Design the forearm's half of a hand-set elbow, which also shows as the elbow itself. Datum: the pivot's centre, x along the forearm, y along the pivot toward the wearer's back.

The forearm is an eight-sided tube from x = 32, 71 mm across flats inside, 70.1 mm at 12 mm depth. The upper arm brings a tongue 22 mm wide with an 18 × 1 mm friction ring on each side, inside an 82 mm sleeve, whose rim slants from 17 mm behind the pivot at the top to level with it at the bottom. Stop blocks on the tongue have faces 12 mm above and below the upper arm's axis, 19 to 30 mm from the pivot, out to y = ±15.5.

An M5 × 40 screw with 12.5 mm disc springs goes in from the back, into an 8 mm lock nut, and squeezes with 150 N. Bend: 17° to 47°. A 4 mm tube passes over the pivot.

At the palm, 290 mm out: 10 N sideways, 30 N against the stops. Glossy black; ten a year.

Shell, hinge and stops belong in one piece, and at ten a year that means printed PA12 powder, painted black. The ball is a 1 mm shell of 40.4 mm radius, 0.6 mm clear of the sleeve, with a lump below as the elbow's point. An eight-sided spigot enters the forearm by 12 mm.

Inside, two cheeks stand 24 mm apart: tongue plus both rings. They are 1.5 mm thick, and 2.5 mm at hub and stop finger. Forced with 30 N, the joint sees 8.7 N m. At 24 mm radius that is about 180 N on each finger, and on 9.9 × 2.5 mm of contact, less the chamfered corner, 7.5 MPa. The fingertips are chamfered to ride over the rings.

The nut sits in an 8.3 mm pocket in front. A 13 mm tube from the back takes springs and key, so the squeeze can be set from outside. The pivot holes are drilled to 5.1 mm. The space between the cheeks lets the cord tube through.

The model, in CadQuery:

```python
"""Elbow ball."""

import math
import cadquery as cq


class Limb:
    """A tapered eight-sided card tube: where it starts and ends, its half width there, and the radius of its folds."""

    def __init__(self, start, end, half_start, half_end, fold):
        self.start = start
        self.end = end
        self.half_start = half_start
        self.half_end = half_end
        self.fold = fold

    def half(self, x):
        return self.half_start + (self.half_end - self.half_start) * (x - self.start) / (self.end - self.start)


ELBOW_BEND = 37
ELBOW_RANGE = (-20, 10)
CARD = 1
TAPE = 0.5
RUBBER = 1
WALL = 1
GLUE_GAP = 0.1
LEAD_IN = 0.5
OVER = 300  # a cut that goes through everything
FACETS = 8
SPIGOT = 12
FORE = Limb(32, 200, 36.5, 30.5, 26)
PATCH_LAYER = 2 * TAPE
PIVOT_HOLE = 5.1
NUT_HEX = 4.7
NUT_HIGH = 6.2
NUT_POCKET = 8.3
NUT_BOSS_D = 14
SOCKET_R, ELBOW_GAP, RIM_CUTBACK = 42, 0.6, 17
LAP_RISE = 0.3
BALL_LAP = [(8, 14), (32, 2), (32, 24), (16, 24)]
BALL_R, BALL_SHOULDER = SOCKET_R - WALL - ELBOW_GAP, FORE.half_start + PATCH_LAYER + TAPE
ELBOW_LUMP = [(-26, 9, 22, 22), (-36, 10, 19, 17), (-41, 9, 16, 12), (-44, 5, 10, 8), (-46, 1, 4, 3)]  # z, x, half length, half width
TONGUE_HALF = 11
HUB_R = 12
CHEEK_THICK = 1.5
CHEEK_HUB = 2.5
CHEEK_FOOT = 10
CHEEK_THROAT = 22
CHEEK_BLEND = 8
FINGER_R = 31
FINGER_ANGLE = 180 - ELBOW_BEND - sum(ELBOW_RANGE) / 2
BALL_COVERED = 16
KEY_TUBE_D = 13


def polar(radius, angle):
    return radius * math.cos(math.radians(angle)), radius * math.sin(math.radians(angle))


def octagon(limb, x, grow):
    corner_r = (limb.half(x) + grow) / math.cos(math.pi / FACETS)
    return cq.Sketch().regularPolygon(corner_r, FACETS, 180 / FACETS).vertices().fillet(limb.fold + grow)


def spigot(limb, at, reach):
    """A ring that is glued into the end of a card tube."""
    return (
        cq.Workplane("YZ", origin=(at - WALL, 0, 0))
        .placeSketch(octagon(limb, at + reach, -CARD - GLUE_GAP))
        .extrude(reach + WALL)
        .faces(">X")
        .edges()
        .chamfer(LEAD_IN)
        .cut(cq.Workplane("YZ", origin=(at - 2 * WALL, 0, 0)).circle(spigot_bore(limb, at, reach)).extrude(reach + 3 * WALL))
    )


def spigot_bore(limb, at, reach):
    return limb.half(at + reach) - CARD - GLUE_GAP - WALL


def nut_trap(floor, hole):
    """Screw hole, and the nut's pocket with its lead-in, behind a friction face at z = 0."""
    corners_d = NUT_POCKET / math.cos(math.pi / 6)
    mouth_d = (NUT_POCKET + 2 * LEAD_IN) / math.cos(math.pi / 6)
    pocket = (
        cq.Workplane("XY", origin=(0, 0, floor))
        .polygon(6, corners_d)
        .workplane(offset=NUT_HEX - LEAD_IN)
        .polygon(6, corners_d)
        .workplane(offset=LEAD_IN)
        .polygon(6, mouth_d)
        .loft(ruled=True)
    )
    return pocket.union(cq.Workplane("XY").circle(hole / 2).extrude(floor + NUT_HIGH, both=True))


RIM_PLANE = cq.Plane(origin=(-RIM_CUTBACK / 2, 0, 0), xDir=(0, 1, 0), normal=(2 * SOCKET_R, 0, RIM_CUTBACK))


def elbow_body(wall):
    sections = [
        cq.Wire.makeEllipse(
            long - 2 * wall, wide - 2 * wall, cq.Vector(x, 0, z + wall / 2), cq.Vector(0, 0, 1), cq.Vector(1, 0, 0)
        )
        for z, x, long, wide in ELBOW_LUMP[: -1 if wall else None]
    ]
    lump = cq.Workplane(obj=cq.Solid.makeLoft(sections, False))
    radius = BALL_R - wall
    return (
        cq.Workplane("XY")
        .moveTo(0, radius)
        .threePointArc(polar(radius, 135), (-radius, 0))
        .lineTo(FORE.start - wall, 0)
        .lineTo(FORE.start - wall, BALL_SHOULDER - wall)
        .close()
        .revolve(360, (0, 0, 0), (1, 0, 0))
        .union(lump)
    )


def finger(plane, thick):
    """A cheek's hub and its stop finger, whose flanks lie along the upper arm at the two ends of the elbow's range."""
    swing = (ELBOW_RANGE[1] - ELBOW_RANGE[0]) / 2
    root = polar(HUB_R, 90 - swing)
    tip = root[1] - (FINGER_R - root[0]) * math.tan(math.radians(swing))
    return (
        plane.moveTo(*root)
        .lineTo(FINGER_R, tip)
        .lineTo(FINGER_R, -tip)
        .lineTo(root[0], -root[1])
        .threePointArc((-HUB_R, 0), root)
        .close()
        .extrude(thick)
        .rotate((0, 0, 0), (0, 1, 0), -FINGER_ANGLE)
    )


inside, face = spigot_bore(FORE, FORE.start, SPIGOT), TONGUE_HALF + RUBBER
back, front = cq.Workplane("XZ", origin=(0, face, 0)), cq.Workplane("XZ", origin=(0, -face, 0))

reach = elbow_body(WALL / 2).union(
    cq.Workplane("YZ", origin=(FORE.start - WALL, 0, 0)).circle(inside + WALL / 2).extrude(SPIGOT)
)

half = [
    (CHEEK_THROAT, 0),
    (FORE.start + SPIGOT / 2, inside),
    (FORE.start + SPIGOT / 2, BALL_R),
    (FORE.start - CHEEK_FOOT, BALL_R),
    polar(HUB_R, 90),
]
cheek = (
    front.polyline(half + [(x, -z) for x, z in half[:0:-1]])
    .close()
    .extrude(CHEEK_THICK)
    .union(finger(front, CHEEK_THICK))
)
corners = [
    cheek.edges(cq.selectors.NearestToPointSelector((x, -face - CHEEK_THICK / 2, z))).val()
    for x, z in (half[0], half[-1], polar(HUB_R, -90))
]
cheek = cheek.newObject(corners).fillet(CHEEK_BLEND)

tip_x, tip_z = polar(FINGER_R, FINGER_ANGLE)
cheeks = (
    cheek.union(cheek.mirror("XZ"))
    .union(back.circle(KEY_TUBE_D / 2 + WALL).extrude(-BALL_R))
    .intersect(reach)
    .union(finger(back, -CHEEK_HUB))
    .union(finger(front, CHEEK_HUB))
)
tips = [cheeks.edges(cq.selectors.NearestToPointSelector((tip_x, y, tip_z))).val() for y in (-face, face)]
cheeks = cheeks.newObject(tips).chamfer(WALL)  # they ride up on the friction washers as the ball goes on
cheeks = cheeks.union(
    cq.Workplane("XZ", origin=(0, -face - CHEEK_HUB, 0)).circle(NUT_BOSS_D / 2).extrude(NUT_HEX)
)

lap = (
    cq.Workplane("XY")
    .polyline([(0, 0), (FORE.start, 0), (FORE.start, BALL_SHOULDER + LAP_RISE), (0, BALL_R + LAP_RISE)])
    .close()
    .revolve(360, (0, 0, 0), (1, 0, 0))
    .intersect(cq.Workplane("XZ").polyline(BALL_LAP).close().extrude(OVER))
)

covered = (
    cq.Workplane(RIM_PLANE)
    .workplane(offset=-BALL_COVERED)
    .rect(OVER, OVER)
    .extrude(OVER)
    .rotate((0, 0, 0), (0, 1, 0), ELBOW_BEND)
)
trap = (
    nut_trap(CHEEK_HUB, PIVOT_HOLE)
    .rotate((0, 0, 0), (1, 0, 0), 90)
    .translate((0, -face, 0))
    .rotate((0, 0, 0), (0, 1, 0), ELBOW_BEND)
)
ball = (
    elbow_body(0)
    .union(lap)
    .cut(elbow_body(WALL))
    .cut(cq.Workplane("YZ", origin=(FORE.start, 0, 0)).circle(inside).extrude(-2 * WALL))
    .intersect(covered)
    .union(spigot(FORE, FORE.start, SPIGOT))
    .union(cheeks)
    .cut(trap)
    .cut(back.circle(PIVOT_HOLE / 2).extrude(-CHEEK_HUB))
    .cut(cq.Workplane("XZ", origin=(0, face + CHEEK_HUB, 0)).circle(KEY_TUBE_D / 2).extrude(-BALL_R))
)

result = ball
```
